Water that enters a spraying drone's hollow arm at its open fold must not run on into the electronics bay. This part shuts the arm's bore, an octagon 37 mm across flats with at least 15 mm of free length, and lets four leads through: two of 4.2 mm and two of 2.2 mm diameter, threaded before their plugs go on. It is pushed in from the arm's inner end and has to stay there under vibration and light pulls on the leads; 1,200 are used a year.

The plug has to seal against eight flats and four leads at once, so it must be soft: silicone, pressed in a simple mould that parts at the wide face.

It is an octagon 6 mm thick, 38.2 mm across flats at the wide face and about 37.6 mm at the other. The narrow face enters first, and the whole edge is squeezed by 0.6 to 1.2 mm, which also holds the plug in place. The holes have the leads' own diameters, so the same squeeze closes them on the leads.

The two thick leads pass 8 mm either side of the centre, and the thin ones diagonally at 7 and 9 mm. That leaves more than 5 mm of rubber between any two holes and out to the edge.

CAD program (build123d, mm):

```python
"""Mast bung."""

from math import cos, pi, radians, sin, tan
from build123d import *

CUT = Mode.SUBTRACT
INNER_AF, INNER_WALL = 40, 1.5
BUNG_T = 6
ARM_LEADS, MAST_LEAD = [(8, 0, 4.2), (-8, 0, 4.2), (7, -9, 2.2)], (-7, 9, 2.2)  # y, z and diameter: plus, minus and signal; the antenna


def boss(d, a, b, d2=None, mode=Mode.ADD):
    """A cylinder from point a to point b, or a cone that ends at diameter d2."""
    way = Vector(b) - Vector(a)
    base = Plane(origin=a, z_dir=way)
    add(Solid.make_cone(d / 2, d2 / 2, way.length, base) if d2 else Solid.make_cylinder(d / 2, way.length, base), mode=mode)


def hole(d, a, b, d2=None):
    boss(d, a, b, d2, CUT)


def inset(points, by):
    """An anticlockwise polygon with each side moved inward."""
    moved = []
    for before, here, after in zip(points[-1:] + points[:-1], points, points[1:] + points[:1]):
        a, b = (Vector(here) - Vector(before)).normalized(), (Vector(after) - Vector(here)).normalized()
        shift = Vector(-a.Y - b.Y, a.X + b.X) * (by / (1 + a.dot(b)))
        moved.append((here[0] + shift.X, here[1] + shift.Y))
    return moved


def lofted(levels, plane=Plane.XY):
    """A flat-faced solid through polygons with parallel sides, each given as (height, points)."""
    return faceted([[plane.from_local_coords((*p, z)) for p in points] for z, points in levels])


def faceted(rings):
    """A flat-faced solid through rings of corners."""
    sides = [(a[k - 1], a[k], b[k], b[k - 1]) for a, b in zip(rings, rings[1:]) for k in range(len(a))]
    return Solid(Shell([Face(Wire.make_polygon(corners)) for corners in (rings[0], *sides, rings[-1])])).fix()


def prism(points, z0, z1, plane=Plane.XY, draft=0.0, mode=Mode.ADD):
    """Extrudes an anticlockwise polygon from z0 to z1; it narrows by the draft."""
    add(lofted([(z0, points), (z1, inset(points, tan(radians(draft)) * abs(z1 - z0)))], plane), mode=mode)


def regular(across, sides, turn=0):
    """A regular polygon by its width across flats, with a flat toward the angle turn."""
    return [spun((across / 2, across / 2 * tan(pi / sides)), turn + 360 * k / sides) for k in range(sides)]


def spun(point, angle):
    c, s = cos(radians(angle)), sin(radians(angle))
    return (point[0] * c - point[1] * s, point[0] * s + point[1] * c, *point[2:])


INNER_BORE = INNER_AF - 2 * INNER_WALL
leads = [*ARM_LEADS, MAST_LEAD]

with BuildPart() as plug:
    prism(regular(INNER_BORE + 1.2, 8), 0, BUNG_T, Plane.YZ, 3)
    for y, z, d in leads:
        hole(d, (0, y, z), (BUNG_T, y, z))

result = plug.part
```
